A rack UPS rests on rails and needs a bracket on each side to tie it to the front posts. The bracket stops it sliding out and carries none of its weight.

Measure up from the 2U space's mid-height, back from the bracket's front face, and outward from the UPS's side.

- UPS: M4 threads at heights ±26, 36 mm back, and at height 0, 80 mm back.
- Post: M5 screws at heights ±38.1, 16.55 mm outward. Leave the standard positions at ±6.35 usable too.
- The outer edge lies 25.3 mm outward, to finish the 19-inch front. Height is within 88.9 mm.
- From 30 mm back, a support surface lies at height −41.45, and a rail passes 3.4 mm outward of the UPS's side. Touch neither, screw heads included.
- Visible from the front: dark finish, no sharp edges.
- Indoor use. 40,000 a year, half for each side.

The 3.4 mm gap beside the UPS settles the thickness. The M4 screws must be flat-headed, and their countersinks are 1.8 mm deep. A 2.5 mm sheet leaves a 0.7 mm land under them and 0.9 mm of clearance before paint. The heads are not quite flush: their cone would reach up to 9.4 mm at the top if the rim did not cut it off at 8.4 mm or less, and the countersink is only 8.4 mm, so they stand up to (9.4 − 8.4) / 2 = 0.5 mm proud. That leaves 0.4 mm to the rail. Powder 0.08 mm thick, under the sheet and in the countersink, takes about 0.2 mm of it, so the heads still clear, but narrowly.

The part is a plain angle, 88.1 mm high, with legs of 25.3 and 93 mm. Everything is symmetric about mid-height, so the same piece fits either side and one progressive die makes all 40,000. It is DC01 steel, tumbled to take off the edges, then powder coated dark.

Four slots, 11 × 6.5 mm, face the post. Lying crosswise, they let an M5 screw move 3 mm either way sideways and 0.75 mm up or down.

Behind a shoulder 18 mm back, the long leg narrows by 3 mm at each edge. Its lower edge then runs at −41.05, 0.4 mm above the support surface. A window 43 mm wide passes right through the bend.

The model, in CadQuery:

```python
"""Ear: x is the height from mid-height, -y runs back from the front face, z outward from the UPS's side."""

import cadquery as cq

U = 44.45
RACK_HOLES = [unit * U + z for unit in range(2) for z in (6.35, 22.23, 38.1)]
RACK_COLUMNS = 465.1
PANEL_W, PANEL_H = 482.6, 2 * U - 0.8
UPS_W = 432
EAR_T, EAR_BEND_R, EAR_CORNER_R = 2.5, 2, 3
EAR_BEND_OUT = EAR_BEND_R + EAR_T
EAR_SHORT, EAR_LONG = (PANEL_W - UPS_W) / 2, 93
EAR_SHOULDER, EAR_STEP = 18, 3  # behind the shoulder the long leg clears the ledge
EAR_SLOT_L, EAR_SLOT_W = 11, 6.5
EAR_SLOT_Z = (RACK_COLUMNS - UPS_W) / 2
EAR_SLOT_XS = [RACK_HOLES[i] - U for i in (0, 2, 3, 5)]  # EIA-310, 2U panel
WINDOW_W, WINDOW_L, WINDOW_H, WINDOW_R = 43, 18, 8, 1.5
EAR_HOLE_SPAN, EAR_HOLE_NEAR, EAR_HOLE_FAR = 52, 36, 80
EAR_HOLES = [(-EAR_HOLE_SPAN / 2, -EAR_HOLE_NEAR), (EAR_HOLE_SPAN / 2, -EAR_HOLE_NEAR), (0, -EAR_HOLE_FAR)]
EAR_HOLE_D, EAR_SINK_D = 4.8, 8.4  # an ISO 7046 M4 head stands up to 0.5 proud

half = PANEL_H / 2

# Angle
ear = (
    cq.Workplane("YZ")
    .polyline([(0, 0), (-EAR_LONG, 0), (-EAR_LONG, EAR_T), (-EAR_T, EAR_T), (-EAR_T, EAR_SHORT), (0, EAR_SHORT)])
    .close()
    .extrude(half, both=True)
)
ear = ear.edges("|X").edges(cq.selectors.NearestToPointSelector((0, 0, 0))).fillet(EAR_BEND_OUT)
ear = ear.edges("|X").edges(cq.selectors.NearestToPointSelector((0, -EAR_T, EAR_T))).fillet(EAR_BEND_R)
ear = ear.edges("|Y").edges(">Z").fillet(EAR_CORNER_R)

# The long leg narrows behind a shoulder
side = [(half, 0), (half, -EAR_SHOULDER), (half - EAR_STEP, -EAR_SHOULDER - EAR_STEP), (half - EAR_STEP, -EAR_LONG)]
plan = (
    cq.Workplane("XY")
    .polyline(side + [(-x, y) for x, y in reversed(side)])
    .close()
    .extrude(EAR_SHORT)
    .edges("|Z")
    .edges("not >Y")
    .fillet(EAR_CORNER_R)
)
ear = ear.intersect(plan)

# Window through the bend
ear = ear.cut(
    cq.Workplane("XY")
    .box(WINDOW_W, 2 * WINDOW_L, EAR_T, centered=(True, True, False))
    .edges("|Z")
    .fillet(WINDOW_R)
)
ear = ear.cut(
    cq.Workplane("XZ")
    .box(WINDOW_W, 2 * WINDOW_H, EAR_BEND_OUT, centered=(True, True, False))
    .edges("|Y")
    .fillet(WINDOW_R)
)

# Slots for the rack screws, holes for the UPS's screws
ear = ear.cut(
    cq.Workplane("XZ")
    .pushPoints([(x, EAR_SLOT_Z) for x in EAR_SLOT_XS])
    .slot2D(EAR_SLOT_L, EAR_SLOT_W, 90)
    .extrude(EAR_T)
)
ear = (
    ear.copyWorkplane(cq.Workplane("XY", origin=(0, 0, EAR_T)))
    .pushPoints(EAR_HOLES)
    .cskHole(EAR_HOLE_D, EAR_SINK_D, 90)
)

result = ear
```
